Grit and swarf must be kept out of the slewing ring beneath a skate's turntable. The gap to close is between the fixed, painted deck and the steel disc that turns above it. Taking the deck's top on the turntable axis as datum, the deck has a 297 opening, and the disc's flat underside runs at 2 above it, from 297 to 318 diameter. The disc turns by hand or with the chassis, at no more than about 30° a second, and its bearing carries all the load. Your part must not add noticeable drag. Oil will reach it. One per skate, 300 a year.

The speed is low and there is no pressure to hold, so a rubbing ring of felt is enough. Felt also tolerates oil and traps fine grit.

It is 2.5 thick in a gap of 2. The half millimetre of squeeze keeps it touching the disc without much drag, and takes up small errors of flatness.

The bore is 300, which sets it back 1.5 from the deck's opening, so no edge hangs into the bearing. The outside is 316, 1 mm per side inside the disc's flat face. The 8 mm between them gives enough width to glue it to the deck.

A steel-rule die cuts both circles in one stroke. The ring has no joint through which dirt could pass.

The part in FreeCAD (millimetres):

```python
"""Felt ring."""

import FreeCAD as App
import Part
from FreeCAD import Vector

FELT_BORE, FELT_D, FELT_T = 300, 316, 2.5

felt = Part.makeCylinder(FELT_D / 2, FELT_T).cut(Part.makeCylinder(FELT_BORE / 2, FELT_T))

result = felt
Part.show(result)
```
